- Seals the joint between a motor's rear seat and its encoder cover against oily coolant (IP65).
- Datum: shaft axis, y up, x to the right as seen from behind.
- The cover's rim is a ring, 70 mm outside and 64 inside. It joins a tower centred at x = -12, which is 34 wide outside and 21 inside and reaches y = 42 outside and 39 inside.
- With the screws tight, metal stops hold the gap at 0.8 mm.
- The screws stand outside the rim.
- Inside the rim, a round pilot stands 4 mm out of the seat. It is 63.1 mm across and centred on the shaft axis.
- The cover is fitted from behind by hand, with the motor's shaft level, and comes off for encoder service.
- 6,000 a year.

Oily coolant points to NBR, and a flat outline to sheet cut on a steel-rule die. A moulded ring would need a tool and a groove for no better seal at a fixed gap.

I take 1 mm sheet. In the 0.8 mm gap it is squeezed by 20%, enough to take up small faults in the faces. The shape follows the rim: 3 mm wide round the ring and across the top of the tower, 6.5 mm along the tower's sides. The screws lie outside, so there are no holes to seal.

Loose, a 3 mm rubber strip would hang on the pilot with 0.45 mm of play all round, and could slip off and be pinched while the cover is offered up. One side is therefore self-adhesive and stays on the cover, also when it is opened for service.

The part in OpenSCAD (millimetres):

```openscad
// Cover gasket. z points to the rear; self-adhesive on the side of the cover, the face at z = 1

$fn = 192;
eps = 0.01;

COVER_D = 70;
COVER_WALL = 3;
TOWER_X = -12;
TOWER_W = 34;
TOWER_TOP = 42;
TOWER_CHANNEL = 21;
TOWER_ROOF = 3;
GASKET_T = 1;
CORNER_R = 2.5;

// rounds the outer corners, then the inner ones
module rounded(r) {
    offset(r = -r) offset(delta = r)
        offset(r = r) offset(delta = -r)
            children();
}

module cover_outline() {
    rounded(CORNER_R) {
        circle(d = COVER_D);
        translate([TOWER_X - TOWER_W / 2, 0])
            square([TOWER_W, TOWER_TOP]);
    }
}

module cover_room() {
    rounded(CORNER_R) {
        circle(r = COVER_D / 2 - COVER_WALL);
        translate([TOWER_X - TOWER_CHANNEL / 2, 0])
            square([TOWER_CHANNEL, TOWER_TOP - TOWER_ROOF]);
    }
}

module gasket() {
    difference() {
        linear_extrude(height = GASKET_T)
            cover_outline();
        translate([0, 0, -eps])
            linear_extrude(height = GASKET_T + 2 * eps)
                cover_room();
    }
}

gasket();
```
